- The steel piece on a cabinet door that a magnetic catch holds on to.
- Datum: the underside of the door's top fold, and the free edge of that fold. The fold is 1.5 mm sheet steel and reaches 12 mm back from the door's front face.
- Catch: fixed to the frame. With the door shut, its pole faces are 0.6 mm behind the fold's free edge. They are 20 mm wide and span from 1.5 mm above the datum to 7.5 mm below it.
- The poles must meet this piece before the door's fold meets anything.
- Pull: 40 N, at every opening.
- Hinge play may shift the door a few millimetres sideways.
- Painted together with the door. 400 a year.

The catch needs magnetic steel standing upright at its pole faces, and the door offers a flat fold above. That makes a small angle. I cut and fold it once from 1.5 mm DC01, the same kind of sheet as the door, so it can be spot-welded under the fold and painted with it.

The foot is 9 mm deep. It leaves the leg's face 0.6 mm behind the fold's edge, so the magnet lands on the strike and not on the door. The leg is 14 mm high and runs 6.5 mm past the poles' lower edge. That is spare for a door that hangs high, but it doesn't make up for the bend's rounding, which takes away the uppermost 3 mm of flat face. The poles meet flat steel over only 4.5 mm of their 9 mm height, so the catch holds the door with less than its full 40 N. The catch must be set 5 mm lower, with packing between it and the frame and longer screws. Its poles then span from 3.5 to 12.5 mm below the fold, all on flat steel, and the leg still runs 1.5 mm past them.

At 40 mm wide it overlaps the poles by 10 mm on each side, more than the hinges can shift. The pull of 40 N is little for an angle this short.

The model, in CadQuery:

```python
"""Strike. z = 0 is the underside of the door's fold; y = 0 is the leg's face, 0.6 mm behind the fold's free edge."""

import cadquery as cq

SKIN_T = 1.5
STRIKE_W, STRIKE_FOOT, STRIKE_LEG = 40, 9, 14

result = (
    cq.Workplane("YZ")
    .polyline([
        (-STRIKE_FOOT, 0),
        (0, 0),
        (0, -STRIKE_LEG),
        (-SKIN_T, -STRIKE_LEG),
        (-SKIN_T, -SKIN_T),
        (-STRIKE_FOOT, -SKIN_T),
    ])
    .close()
    .extrude(STRIKE_W / 2, both=True)
    .edges(cq.selectors.NearestToPointSelector((0, -SKIN_T, -SKIN_T)))
    .fillet(SKIN_T)
    .edges("|X and >Y and >Z")
    .fillet(2 * SKIN_T)
)
```
